A hollow stem slides inside a sleeve, and one pin through the stem has to stop it at both ends, key it and keep it in. Air is drawn up the stem, past the pin.

From the pin's middle outwards: the stem's airway is Ø3.2 and its outside Ø4.5, with a Ø2 H6 hole reamed through both walls. The sleeve's bore is Ø4.6 and its outside Ø9; nothing may stand out beyond that. Its two opposite slots are 2.05 and 2.2 mm wide, and the pin goes in through the narrow one.

The worst load is a 17 N pull along the stem, taken by the slots' ends. The pin must not work loose, and must leave at least 2 mm² of the airway open. It meets flux and alcohol. Make 2,000 a year.

With no room for a head or clip inside 9 mm, the pin holds by a press fit. At 2.012 mm it is 0.004 to 0.014 mm tight in the hole and still has 0.038 mm of play in the narrow slot. That accuracy, and the rubbing in the slots, call for 420 stainless: turned, hardened and ground centreless.

A straight pin would leave only about 2.1 mm² for air, hardly more than needed. The middle is therefore hollowed to 1.2 mm with a 1 mm radius, which leaves 3.0 mm². Bending there is modest: 8.5 N at 2.5 mm on each side gives 125 MPa.

On each side of the waist 3.3 mm stays at full diameter. That is longer than the airway is wide, so the leading end reaches the second hole before it leaves the first. Both ends taper to 1.9 mm, and the pin goes in either way round. Its 8.6 mm length stays inside the sleeve's 9 mm.

The part in OpenSCAD (millimetres):

```openscad
// Cross pin.

$fn = 96;

PIN_HOLE_D = 2;
PIN_GRIP = 0.012;  // a dowel's light press fit, 0.004 to 0.014 at its limits
PIN_D = PIN_HOLE_D + PIN_GRIP;
PIN_L = 8.6;  // it rides in two opposite slots
PIN_END_D = 1.9;
PIN_LEAD = 0.2;  // lead-in at both ends
WAIST_D = 1.2;
WAIST_R = 1;  // lets the air past; each land spans the airway on its way in

// The outline to be revolved, from [diameter, height] corners.
module half_section(corners) {
    polygon([for (c = corners) [c[0] / 2, c[1]]]);
}

module pin() {
    rotate_extrude()
        difference() {
            half_section([
                [0, -PIN_L / 2],
                [PIN_END_D, -PIN_L / 2],
                [PIN_D, -PIN_L / 2 + PIN_LEAD],
                [PIN_D, PIN_L / 2 - PIN_LEAD],
                [PIN_END_D, PIN_L / 2],
                [0, PIN_L / 2]
            ]);
            translate([WAIST_D / 2 + WAIST_R, 0])
                circle(WAIST_R);
        }
}

pin();
```
